- A spanwise stiffener inside an aircraft wing. It keeps thin, foam-backed skins from buckling between the ribs.
- Datum: the wing panel's root, and its leading edge. The stiffener stands 82 mm behind that edge; the chord is 420 mm all along.
- There the foam backings of upper and lower skin are 45 mm apart.
- End ribs have their inner faces at 3 and 1,036 mm from the root.
- Four foam ribs, 3 mm thick, start at 207, 414, 622 and 829 mm. Each is notched from above, 10 mm deep.
- The next stiffener is 80 mm further aft.
- Air load in a 4 g pull-up: 600 N/m², or about 10 N between two ribs.
- Every gram counts. 60 a year.

Ten newtons a bay is little; what matters is a continuous edge glued to both skins at almost no weight. Rigid foam sheet 3 mm thick does that, and the laser cuts the whole outline at once.

The stringer is one piece, 1,033 mm long and 45 mm high, and its upper edge runs unbroken over the ribs. Each rib parts the lower edge for 3 mm, but is itself glued to the skin there. The stringer is slotted from below and leaves 10 mm of foam over each rib, which fills the rib's own notch. It can therefore be dropped in from above once the ribs stand on the spar. The slots have 0.15 mm of play for glue.

Between ribs I cut four holes of 41 x 33 mm, twenty in all. They take out more than half the area, and leave 6 mm rims along the skins and 8 mm posts between holes. Their corners are rounded to 5 mm, so that the foam doesn't start to crack there.

The model, in CadQuery:

```python
"""Stringer A, drawn flat: x runs along the span from the panel's root, y up from the wing's chord line, and z forward from the stringer's middle plane, 82 mm behind the leading edge."""

import math
import cadquery as cq

SEAM = 0.09  # half the glue line between two shells
BOND = 0.12  # glue line between a skin and its frame or rib
PLAY = 0.15  # of a tab in its slot
THIN_PLY = 3
SKIN = 0.3  # on a liner or a core
LINER, LINER_NOSE, LINER_END = 3, 8, -360  # rigid foam behind the skins
UNDER_LINER = SKIN + LINER + 2 * BOND
FOAM, STRINGERS, CROSSING = 3, dict(A=-82, B=-162, C=-242, D=-322), 10  # ribs and stringers inside the liners, of rigid PET foam
STRINGER_PITCH, STRINGER_POST, STRINGER_RIM = 50, 8, 6  # their lightening holes
WING_FOIL = (0.085, -0.045)  # height above and below the chord, as a part of it
CHORD, WING_ROOT, WING_JOINT, JOINT_GAP = 420, 45, 1085, 0.9
INNER_LENGTH = WING_JOINT - JOINT_GAP - WING_ROOT
INNER_RIBS = 4
INNER_RIB_YS = [(INNER_LENGTH - THIN_PLY) * (k + 1) / (INNER_RIBS + 1) for k in range(INNER_RIBS)]


def oblong(x0, x1, y0, y1):
    return cq.Workplane("XY").box(x1 - x0, y1 - y0, FOAM, centered=(False, False, True)).translate((x0, y0, 0))


def row_at(rows, x):
    """The row at x, on curves through the rows that never overshoot them."""
    x = min(max(x, rows[0][0]), rows[-1][0])
    k = min(sum(r[0] <= x for r in rows), len(rows) - 1) - 1
    rates = [[(v - u) / (b[0] - a[0]) for u, v in zip(a, b)] for a, b in zip(rows, rows[1:])]
    slopes = [rates[0], *([2 * p * q / (p + q) if p * q > 0 else 0 for p, q in zip(a, b)] for a, b in zip(rates, rates[1:])), rates[-1]]
    h = rows[k + 1][0] - rows[k][0]
    t = (x - rows[k][0]) / h
    return [(1 + 2 * t) * (1 - t) ** 2 * a + t * (1 - t) ** 2 * h * p + t * t * (3 - 2 * t) * b + t * t * (t - 1) * h * q
            for a, b, p, q in zip(rows[k], rows[k + 1], slopes[k], slopes[k + 1])][1:]


def aerofoil(high, end, inset):
    """One side of a NACA four-digit section inside a liner, from behind its nose back to x = end."""
    side, first, last = math.copysign(1, high), LINER_NOSE / CHORD, -end / CHORD

    def height(u):
        return abs(high) * CHORD * (2.969 * u ** 0.5 - 1.26 * u - 3.516 * u ** 2 + 2.843 * u ** 3 - 1.015 * u ** 4) + 0.25 * u
    points = []
    for k in range(15):
        u = (first ** 0.5 + (last ** 0.5 - first ** 0.5) * k / 14) ** 2
        slope = (height(u + 1e-6) - height(u)) / 1e-6 / CHORD
        inward = inset / math.hypot(1, slope)
        points.append((-u * CHORD - inward * slope * (k < 14), side * (SEAM + height(u) - inward)))
    return points


def stringer_edge(high, end, x):
    points = aerofoil(high, end, UNDER_LINER)[::-1]
    return min((row_at(points, x + side * FOAM / 2)[0] for side in (1, -1)), key=abs)


def make_stringer(end, x, start, stop, ribs):
    """It stands along the span between the two sides of a liner, and is slotted from below for the ribs."""
    high, low = (stringer_edge(side, end, x) for side in WING_FOIL)
    stringer = oblong(start + THIN_PLY + BOND, stop - BOND, low, high)
    for y in ribs:
        stringer = stringer.cut(oblong(y - PLAY / 2, y + FOAM + PLAY / 2, -50, high - CROSSING))
    for a, b in zip([start, *ribs], [*ribs, stop]):
        first, last = a + FOAM + STRINGER_POST / 2, b - STRINGER_POST / 2
        count = round((last - first) / STRINGER_PITCH)
        pitch = (last - first) / count
        holes = (
            cq.Workplane("XY")
            .center((first + last) / 2, (high + low) / 2)
            .rarray(pitch, 1, count, 1)
            .rect(pitch - STRINGER_POST, round(high - low) - 2 * STRINGER_RIM)
            .extrude(FOAM / 2, both=True)
            .edges("|Z")
            .fillet(STRINGER_RIM - 1)
        )
        stringer = stringer.cut(holes)
    return stringer


result = make_stringer(LINER_END - 1, STRINGERS['A'], 0, INNER_LENGTH - THIN_PLY, INNER_RIB_YS)
```
